The body is the stand and motor enclosure of an electric food grater (50,000 a year), on a worktop where wet food falls on it; the drive's axis lies 170 mm up, and distances run from the front wall on that axis. The drive enters from the front on a 94.6 mm spigot and four M4 screws, driven from behind, on a 114 mm circle at 45°; it reaches 116 mm back and blows air out there, while a 79.6 mm control unit with a 4 mm key at its foot sits in the right side, 62 mm back and 157 mm up. A 12 x 10.8 mm cord bushing and an M4 earth screw go in the rear, 45 mm up, a 2 mm cover on six screws (two rows 136 mm apart, pitch 110 mm) carries feet from 104 mm ahead to 119 mm behind, and the user presses 50 N down 174 mm ahead.

The hand's 50 N at 174 mm makes 8.7 N m on the front wall. Over the 81 mm between upper and lower screws that is about 54 N on each upper screw. Base and column are one aluminium A380 die casting with 2.5 mm walls, so no joint sits where the column bends, and a 7 mm fillet eases the corner.

The front leans 1°, the sides 2° and the rear 3°. This is draft: the core leaves through the open underside. Slides form the 95 mm drive hole, the 80 mm control hole with its key notch, and the rear openings.

Four 10 mm holes in the rear wall let a driver reach the drive's screws. Shallow upright seats give their plugs and the cord bushing a flat face on the leaning wall. Sixteen slots let the air out. Two ribs under the deck back the cover above the front feet. A food-grade polyester powder coats the outside, with the earth seats left bare.

The model, in CadQuery:

```python
"""Body. x runs rearward from a point 9.5 mm behind the front wall on the drive's axis, and z runs up from the worktop."""

from math import cos, radians, sin, tan
import cadquery as cq

WALL = 2.5
BASE_FRONT, BASE_BACK, BASE_W, BASE_R = -129, 128, 150, 12
BASE_LOW, BASE_TOP = 5, 17
COLUMN_FRONT, COLUMN_BACK, COLUMN_W, COLUMN_TOP, COLUMN_R, FLARE = -8.5, 107.5, 113, 225.5, 6, 7
LEAN_FRONT, LEAN_BACK, LEAN_SIDE = 1, 3, 2
AXIS_Z = 170
DRIVE_HOLE = 95
VENT_L, VENT_W, VENT_PITCH = 28, 3, 6
ACCESS_D, SPOT = 10, 0.5  # plugged holes behind the mounting screws, and the depth of seats in the rear wall
CORD_Y = 25
CORD_Z = 45
EARTH_HOLE = 4.6
COVER_T = 2
COVER_SCREWS = [(x, y) for x in (-110, 0, 110) for y in (-68, 68)]
FOOT_Y = 52
PANEL_X, PANEL_Z, PANEL_HOLE = 53, 157, 80
MOTOR_Z = 11
PLATE_T = 4
CASE_BACK = MOTOR_Z + PLATE_T
MOUNT_R = 57
DIAGONALS = (45, 135, 225, 315)
FORWARD, REARWARD, UP = cq.Vector(-1, 0, 0), cq.Vector(1, 0, 0), cq.Vector(0, 0, 1)


def slope(angle):
    return tan(radians(angle))


def polar(r, angle):
    return r * cos(radians(angle)), r * sin(radians(angle))


def column_at(z):
    """Front, back and half width of the column at a height."""
    down = COLUMN_TOP - z
    return COLUMN_FRONT - down * slope(LEAN_FRONT), COLUMN_BACK + down * slope(LEAN_BACK), COLUMN_W / 2 + down * slope(LEAN_SIDE)


def rear_seat(y, z):
    """The centre of an upright seat in the leaning rear wall."""
    return cq.Vector(column_at(z)[1] - SPOT, y, z)


DRIVE = cq.Vector(0, 0, AXIS_Z)
CORD = rear_seat(CORD_Y, CORD_Z)
MOUNTS = [polar(MOUNT_R, a) for a in DIAGONALS]
ACCESS = [rear_seat(y, AXIS_Z + z) for y, z in MOUNTS]


def body_form(inset):
    """The outside of the body, or with an inset the room in it."""
    sections = []
    for z in (BASE_TOP - inset, COLUMN_TOP - inset):
        front, back, half = column_at(z)
        section = cq.Workplane(origin=((front + back) / 2, 0, z)).rect(back - front - 2 * inset, 2 * (half - inset))
        sections.append(section.val())
    column = cq.Workplane(obj=cq.Solid.makeLoft(sections, True))
    column = column.edges().filter(lambda e: e.BoundingBox().zlen > 100).fillet(COLUMN_R - inset)

    outline = (
        cq.Sketch()
        .rect(BASE_BACK - BASE_FRONT - 2 * inset, BASE_W - 2 * inset)
        .vertices()
        .fillet(BASE_R - inset)
    )
    form = (
        cq.Workplane(origin=((BASE_FRONT + BASE_BACK) / 2, 0, BASE_LOW))
        .placeSketch(outline)
        .extrude(BASE_TOP - inset - BASE_LOW, taper=3 if inset else 1.5)
        .union(column)
    )

    deck = form.faces("|Z").faces(">Z[1]").val()
    form = form.newObject(deck.innerWires()[0].Edges()).fillet(FLARE)
    deck = form.faces("|Z").faces(">Z[1]").val()
    rounds = deck.outerWire().Edges() + form.faces(">Z").edges().vals()
    return form.newObject(rounds).fillet(1.2)


body = body_form(0).cut(body_form(WALL))

# screw bosses and ribs under the base
seat = BASE_LOW + COVER_T
rise = BASE_TOP - 1 - seat
spread = 2 * rise * slope(2)
for x, y in COVER_SCREWS:
    body = body.union(
        cq.Workplane(origin=(x, y * 1.02, seat))
        .slot2D(9.8, 7, 90)
        .workplane(offset=rise)
        .slot2D(9.8 + spread, 7 + spread, 90)
        .loft(ruled=True)
    )
for y in (-FOOT_Y, FOOT_Y):
    body = body.union(
        cq.Workplane(origin=(BASE_FRONT + 1.5 + 108 / 2, y, seat))
        .rect(108, 1.8)
        .workplane(offset=rise)
        .rect(108 + spread, 1.8 + spread)
        .loft(ruled=True)
    )
for x, y in COVER_SCREWS:
    body = body.cut(cq.Workplane(obj=cq.Solid.makeCone(1.6, 1.45, 8.2, cq.Vector(x, y, seat), UP)))

# drive opening and its mounting screws
body = body.cut(
    cq.Workplane(obj=cq.Solid.makeCone(DRIVE_HOLE / 2 - 0.5, DRIVE_HOLE / 2 + 0.3, CASE_BACK, DRIVE, FORWARD))
)
for y, z in MOUNTS:
    body = body.cut(
        cq.Workplane(obj=cq.Solid.makeCone(2, 2.8, CASE_BACK, DRIVE + cq.Vector(0, y, z), FORWARD))
    )

panel = cq.Workplane("XZ", origin=(PANEL_X, -(COLUMN_W / 2 - 5), PANEL_Z))
body = body.cut(panel.circle(PANEL_HOLE / 2).extrude(12))
body = body.cut(panel.center(0, -PANEL_HOLE / 2).rect(4.4, 4.4).extrude(12))  # keys the bezel

# air outlet
body = body.cut(
    cq.Workplane("YZ", origin=(COLUMN_BACK - 5, 0, AXIS_Z))
    .rarray(VENT_L + 4, VENT_PITCH, 2, 8)
    .slot2D(VENT_L, VENT_W)
    .extrude(12)
)

# hole and seat of a 12 x 10.8 strain relief bushing
body = body.cut(
    cq.Workplane("YZ", origin=CORD)
    .circle(6)
    .extrude(-5)
    .intersect(cq.Workplane("YZ", origin=CORD).rect(12, 10.8).extrude(-5))
)
for place in [CORD] + ACCESS:
    body = body.cut(cq.Workplane(obj=cq.Solid.makeCone(8.5, 9, 2, place, REARWARD)))
for place in ACCESS:
    body = body.cut(
        cq.Workplane(obj=cq.Solid.makeCone(ACCESS_D / 2, ACCESS_D / 2 + 0.06, 3, place - REARWARD * 3, REARWARD))
    )
earth = rear_seat(0, CORD_Z) - REARWARD * (3 * WALL / 2)
body = body.cut(
    cq.Workplane(obj=cq.Solid.makeCone(EARTH_HOLE / 2 - 0.1, EARTH_HOLE / 2 + 0.1, 3 * WALL, earth, REARWARD))
)

result = body
```
